- The end of a robot arm: tools bolt to it, and it houses a small supply board.
- Datum: tool face z = 0, z toward the arm. Angles count round the axis.
- Tool side: ISO 9409-1-50-4-M6, pin hole at 180°.
- Arm side: a spigot 67.94 mm across enters 8.5 mm deep from z = 50. It has eight M3 threads at z = 45.75, from 22.5° every 45°. Round the spigot a foam ring, 75 mm across, presses on the flange's end.
- Board: 54 mm round, on two M3 pillars 5 mm high, 42 mm apart.
- Three sockets with M8 x 1 threads enter from the side, at 90° (z = 25), 180° and 210° (z = 32). Their tails reach 7 mm in.
- Load: 5 kg with its centre 130 mm beyond the face, 6.4 N m.
- Indoors; tools are changed often. 100 a year.

All seats are round and must run true to each other, so I turn the flange from 6061 bar and drill it afterwards.

The nose is 63 mm across with a recess of 31.5, as the standard asks; behind it the body widens to 75, to back the foam ring. The solid end reaches to z = 16. That gives the M6 threads 9 mm, one and a half diameters, and keeps their drill points from breaking through to the board.

Behind lies a room 64 mm wide for the board. Its 5.5 mm wall holds more than five turns of the sockets' fine thread. At the mouth a 68 mm bore takes the spigot, with eight countersunk M3 holes.

The board's two threads are turned 15° from the pin hole's line. On that line one of them would lie 4 mm from its centre and cut into it. Anodising guards the face against frequent tool changes.

The model, in FreeCAD:

```python
"""Tool flange."""

import math
import FreeCAD as App
import Part
from FreeCAD import Vector

FLANGE_OUT = 100
TOOL_D, TOOL_RECESS, TOOL_CIRCLE, TOOL_PIN = 63, 31.5, 50, 6  # ISO 9409-1-50-4-M6
TOOL_NOSE = 6.5
TOOL_FLOOR = 16
TOOL_SOCKET_Z = 25
TOOL_BOARD_POSTS = 21
TOOL_BOARD_TURN = -15  # its posts stand clear of the pin hole
FLANGE_SOCKET_Z, FLANGE_SOCKET_ANGLES = 32, (180, 210)  # two of the three side sockets
JOINT_GAP = 2
RADIAL_ANGLES = [22.5 + 45 * k for k in range(8)]
SMALL_PORT = dict(collar=75, bore=68, deep=8.5, screw=3)
SMALL_END = -48
TOOL_LONG = FLANGE_OUT + SMALL_END - JOINT_GAP
PITCH = {2: 0.4, 3: 0.5, 4: 0.7, 5: 0.8, 6: 1, 8: 1.25, 10: 1.5}
CORE = {2: 1.6, 3: 2.5, 4: 3.3, 5: 4.2, 6: 5, 8: 6.8, 10: 8.5}
CLEAR = {2: 2.4, 3: 3.4, 4: 4.5, 5: 5.5, 6: 6.6, 8: 9, 10: 11}
SUNK_HEAD = 2.24
UP, DOWN = Vector(0, 0, 1), Vector(0, 0, -1)


def turned(section):
    """Solid of revolution about Z from a half section (r, z)."""
    points = [Vector(r, 0, z) for r, z in section]
    face = Part.Face(Part.makePolygon(points + points[:1]))
    return face.revolve(Vector(0, 0, 0), Vector(0, 0, 1), 360)


def drilling(at, along, section):
    """Cutter of a hole. section: (r, depth), from its mouth to its floor."""
    cutter = turned([(0, -0.5), *section])
    cutter.Placement = App.Placement(at, App.Rotation(Vector(0, 0, 1), along))
    return cutter


def through(at, along, d, depth):
    r = d / 2
    return drilling(at, along, [(r, -0.5), (r, depth + 0.5), (0, depth + 0.5)])


# Taps and reamers need room under them.
def tapped(at, along, d, depth):
    r, core, deep = d / 2, CORE[d] / 2, depth + 3 * PITCH[d]
    return drilling(at, along, [(r, -0.5), (r, depth), (core, depth), (core, deep), (0, deep + 0.6 * core)])


def reamed(at, along, d, depth):
    r, deep = d / 2, depth + 1
    return drilling(at, along, [(r, -0.5), (r, deep), (0, deep + 0.6 * r)])


def sunk(at, along, d, depth):
    r, head = CLEAR[d] / 2, SUNK_HEAD * d / 2
    return drilling(at, along, [(head, -0.5), (head, 0), (r, head - r), (r, depth + 0.5), (0, depth + 0.5)])


def polar(r, angle, z=0):
    return Vector(r * math.cos(math.radians(angle)), r * math.sin(math.radians(angle)), z)


def circle_of(d, count, start=0, z=0):
    return [polar(d / 2, start + 360 * k / count, z) for k in range(count)]


def stepped(start, outside, inside, edge=0.4):
    """Half section (r, z) of a turned piece. outside and inside list (diameter, up to z); every outer corner gets a lead-in."""
    def stairs(steps):
        return [(d / 2, z) for (d, high), low in zip(steps, [start] + [s[1] for s in steps]) for z in (low, high)]

    sharp, section = [Vector(r, z, 0) for r, z in stairs(outside) + stairs(inside)[::-1]], []
    for before, here, after in zip(sharp[-1:] + sharp, sharp, sharp[1:] + sharp[:1]):
        a, b = before - here, after - here
        size = min(edge, round(0.45 * min(a.Length, b.Length), 1))
        if here.x and size and a.cross(b).z < 0:
            section += [here + a.normalize() * size, here + b.normalize() * size]
        else:
            section.append(here)
    return [(p.x, p.y) for p in section]


def radial(port, mouth):
    """The eight screws of a port, in its collar. mouth: height of the port's mouth."""
    return [sunk(polar(port["collar"] / 2, angle, mouth - port["deep"] / 2), polar(-1, angle), port["screw"], (port["collar"] - port["bore"]) / 2)
            for angle in RADIAL_ANGLES]


def tool_flange_section():
    port = SMALL_PORT
    return stepped(0, [(TOOL_D, TOOL_NOSE), (port["collar"], TOOL_LONG)],
                   [(TOOL_RECESS, 6), (0, TOOL_FLOOR), (port["bore"] - 4, TOOL_LONG - port["deep"]), (port["bore"], TOOL_LONG)], 0.5)


def tool_flange_holes():
    sockets = [(90, TOOL_SOCKET_Z), *[(angle, FLANGE_SOCKET_Z) for angle in FLANGE_SOCKET_ANGLES]]
    return [*[tapped(at, UP, 6, 9) for at in circle_of(TOOL_CIRCLE, 4, 45)],
            reamed(Vector(-TOOL_CIRCLE / 2, 0, 0), UP, TOOL_PIN, 7),
            *[tapped(at, DOWN, 3, 7.5) for at in circle_of(2 * TOOL_BOARD_POSTS, 2, TOOL_BOARD_TURN, TOOL_FLOOR)],
            *[through(polar(SMALL_PORT["collar"] / 2, angle, z), polar(-1, angle), 8, 6) for angle, z in sockets],
            *radial(SMALL_PORT, TOOL_LONG)]


section = tool_flange_section()
holes = tool_flange_holes()

piece = turned(section)
result = piece.cut(holes).removeSplitter()
Part.show(result)
```
